Under the heated chamber of a vacuum oven, the cabinet floor needs protection from a heater plate at about 240 °C, briefly 260 °C.

Datum: x from the chamber's centre line, y back from the cabinet's front, z up from the floor sheet, in mm.

- Lie loose on the floor, below heater studs that end at z = 46.8.
- Carry two upright side boards, 28 thick, between x = ±161 and ±189. Their lower edges belong at z = 40, so that their grooves meet the heater nuts.
- Clear four chamber supports, each 80 long, centred at y = 60 and 465, reaching from x = ±156 out to ±188. An M8 nut, 16 across its corners, sits at x = ±156 in the middle of each.
- The chamber is lowered after this part, 20 mm behind its final place, and then moved forward.
- Room: x = ±191, from y = 17 to 545.
- Yearly need: 400.

Ceramic fibre board stands the heater's temperature and is stiff enough to carry the side boards. It must be the body-soluble silicate wool grade, because dust from refractory ceramic fibre may cause cancer. It is routed to outline under dust extraction and wrapped in foil.

The 40 mm thickness puts the side boards at their height and leaves 6.8 mm under the heater studs. With 175 K across it and 0.06 W/mK, it passes 0.06 × 175 / 0.04 ≈ 260 W/m².

The board is 378 × 516 mm. Four notches, 43 mm deep from the sides, let the supports through to the floor. They reach 10 mm inside the supports' legs, which clears the corners of the M8 nuts by 2 mm. Each runs 27 mm past the rear end of its support, because the chamber comes down 20 mm too far back. A notch that fitted the final position would block it.

Between front and rear notches, 288 mm of full-width board carries the side boards. The front notches run out at the front edge. Behind the rear ones only a 3 mm strip remains, which breaks easily and needs care in handling.

CAD program (CadQuery, mm):

```python
"""Floor insulation. Here x starts at the cabinet's left side; the chamber's centre line is at x = 197."""

import cadquery as cq

WIDTH = 394
FRAME_ENDS = 17
FLOOR_SLAB = (378, 40)
CX = WIDTH / 2
BORE = 300
LONG = 508
WALL = 6
RIM_Y = 2
HALF, END_Y = BORE / 2 + WALL, RIM_Y + LONG
BACK_Y = END_Y + WALL
FEET_Y = (60, 465)
SUPPORT_FOOT = 32
SUPPORT_LONG = 80

feet = (
    cq.Workplane("XY")
    .pushPoints([(CX + s * (HALF + SUPPORT_FOOT), y + FRAME_ENDS / 2) for s in (-1, 1) for y in FEET_Y])
    .rect(2 * SUPPORT_FOOT + 20, SUPPORT_LONG + FRAME_ENDS + 20)
    .extrude(FLOOR_SLAB[1])
    .edges("|Z")
    .fillet(7)
)

slab = (
    cq.Workplane("XY", origin=(CX, FRAME_ENDS + 2, 0))
    .box(FLOOR_SLAB[0], BACK_Y, FLOOR_SLAB[1], centered=(True, False, False))
    .cut(feet)
)

result = slab
```
